Between a thruster's motor and its propeller we need a cone that fairs the flow and carries the drive. Zero is its front face; distances run aft.

In front is the motor's end plate: a flat land 41 mm across, a pilot of 17.97 mm that reaches 3 mm in, and a shaft head 12 mm across that reaches 4.5 mm. It offers three M4 threads, 10 mm deep, on a 33 mm circle. The plate's rim is 50 mm across, and water leaves between rim and cone.

Behind is the propeller's hub. Its front face is at 41.5 mm, 12 mm across, with a slot 4 mm wide and 3.3 mm deep across it. A stud holds it: a shank of 4.97 mm that enters the cone by 6 mm, then 10 mm of M4 thread.

Torque is 2.05 N m both ways and thrust 115 N, in salt water. Make 150 a year.

Everything here lies round one axis, so the cone is turned from 6061-T6 bar; pockets and tongue are milled, and the piece is anodised.

It narrows from 47 mm to a 12 mm neck at its rear end, matching the hub. An 18 mm seat, 4.7 mm deep, centres it on the pilot and leaves 0.2 mm behind the shaft's head, which it shuts in.

Three 8 mm pockets run in from the rear and leave a 7 mm floor, so M4 x 16 screws bite 9 mm into the plate.

A tongue across the neck's end, 3.9 mm wide and 2.5 mm high, drives the hub. At 2.05 N m its flanks carry about 28 MPa, in either direction, so the stud has no torque to pass.

The stud's hole is 5 mm for the first 6 mm, to centre the shank, then tapped M4 to 17.9 mm.

The model, in build123d:

```python
"""Tail cone. The front face lies at z = 0 and aft is -z, so the brief's distances are negative here."""

from build123d import *

LEAD_IN = 0.4
EDGE_BREAK = 0.3
M4 = 4
M4_CLEAR = 4.5
POCKET_D = 8
CONE_SEAT_D = 18  # H7
CONE_PILOT_L = 3
SHAFT_HEAD_T = 1.5
CONE_SEAT_DEPTH = CONE_PILOT_L + SHAFT_HEAD_T + 0.2  # it shuts the shaft's head in
CONE_D, CONE_L, CONE_FLANK_L, CONE_FLANK_R = 47, 41.5, 39, 60
CONE_BAND_L, CONE_CHAMFER = 1.5, 0.6
NECK_D, NECK_BLEND_R = 12, 5
DOG_W, DOG_H = 3.9, 2.5
CONE_PCD, CONE_SCREWS, CONE_POCKET_FLOOR = 33, 3, 7  # count and depth
POCKET_LIP, POCKET_LIP_AT = 0.9, 13  # a land where each pocket runs out of the flank
STUB_BORE, STUB_SEAT_DEPTH, STUB_HOLE_DEPTH = 5, 6, 20  # H7
HANGING = (Align.CENTER, Align.CENTER, Align.MAX)


def corner(sketch, x, y):
    """The sketch's vertex nearest to a point."""
    return sketch.vertices().sort_by_distance((x, y, 0))[0]


def rim(part, d, z):
    """The circular edges of diameter d at height z."""
    return part.edges().filter_by(GeomType.CIRCLE).filter_by(lambda e: abs(2 * e.radius - d) < 0.001 and abs(e.arc_center.Z - z) < 0.001)


def cone_profile():
    """Half the cone's section, radius along x, with the stock for the dog."""
    neck_r, end = NECK_D / 2, -CONE_L - DOG_H
    with BuildSketch() as profile:
        with BuildLine():
            Polyline((neck_r, -CONE_FLANK_L), (neck_r, end), (0, end), (0, 0), (CONE_D / 2, 0), (CONE_D / 2, -CONE_BAND_L))
            RadiusArc((CONE_D / 2, -CONE_BAND_L), (neck_r, -CONE_FLANK_L), CONE_FLANK_R)
        make_face()
        fillet(corner(profile, neck_r, -CONE_FLANK_L), NECK_BLEND_R)
    return profile.sketch


end = -CONE_L - DOG_H
with BuildPart() as cone:
    with BuildSketch(Plane.XZ):
        add(cone_profile())
    revolve(axis=Axis.Z)
    Cylinder(CONE_SEAT_D / 2, CONE_SEAT_DEPTH, align=HANGING, mode=Mode.SUBTRACT)
    chamfer(rim(cone, CONE_SEAT_D, 0), LEAD_IN)
    chamfer(rim(cone, CONE_D, 0), CONE_CHAMFER)
    chamfer(rim(cone, NECK_D, end), EDGE_BREAK)
    with Locations(Plane.XY.reverse().offset(-end)):
        CounterBoreHole(M4 / 2, STUB_BORE / 2, DOG_H + STUB_SEAT_DEPTH, DOG_H + STUB_HOLE_DEPTH)
        with PolarLocations(CONE_PCD / 2, CONE_SCREWS):
            CounterBoreHole(M4_CLEAR / 2, POCKET_D / 2, -end - CONE_POCKET_FLOOR)
    with BuildSketch(Plane.XY.offset(-POCKET_LIP_AT)):
        with PolarLocations((CONE_PCD + POCKET_LIP) / 2, CONE_SCREWS):
            SlotCenterToCenter(POCKET_LIP, POCKET_D)
    extrude(amount=-CONE_L, mode=Mode.SUBTRACT)
    with Locations((0, (DOG_W + NECK_D) / 2, -CONE_L), (0, -(DOG_W + NECK_D) / 2, -CONE_L)):
        Box(2 * NECK_D, NECK_D, DOG_H, align=HANGING, mode=Mode.SUBTRACT)

result = cone.part
```
